- Carries a touch screen on the pole of a driverless truck; 300 a year.
- Screen: 1.85 kg, 270 mm wide and 183 high. Its back has the VESA 100 pattern: four M4 threads, 8 mm deep, on a 100 mm square.
- Behind it, two sheet-steel cheeks, 82 mm over their outer faces, come forward from the pole. Their front edges are already cut to the screen's tilt and run from 75 mm below the pattern's centre to 89 above.
- The screen's lead comes from the pole, between the cheeks, to the middle of its back.
- The screen must come off from behind with a hex key.
- From the front, nothing should show round the screen.

The job is to join a standard hole pattern to two sheet edges. A flat 3 mm S235 plate, laser-cut and welded to the cheeks, does it; they already give the tilt, so it needs no bend.

Four 4.5 mm holes lie on the 100 mm square. They are 9 mm outside the cheeks, so the screw heads and a key are free from behind. With 3 mm of plate, an M4 × 10 screw enters the screen by 7 mm and doesn't bottom in its 8 mm thread.

The plate is 124 mm wide, which leaves 12 mm beyond the hole centres. It is 176 high, so the welds can run along nearly all of the cheeks' edges, yet it stays hidden behind the 183 mm screen. A 30 mm hole in the middle lets the lead through with its plug.

The part in OpenSCAD (millimetres):

```openscad
// Screen plate.

$fn = 96;

eps = 0.01;
clear_4 = 4.5;  // ISO 273 medium
vesa = 100;
width = vesa + 24;
height = 176;
corner_r = 6;
thickness = 3;
centre_d = 30;

module grid(dx, dy) {
    for (x = [-dx / 2, dx / 2], y = [-dy / 2, dy / 2])
        translate([x, y]) children();
}

linear_extrude(thickness)
    difference() {
        offset(r = corner_r)
            square([width - 2 * corner_r, height - 2 * corner_r], center = true);
        grid(vesa, vesa) circle(d = clear_4);
        circle(d = centre_d);
    }
```
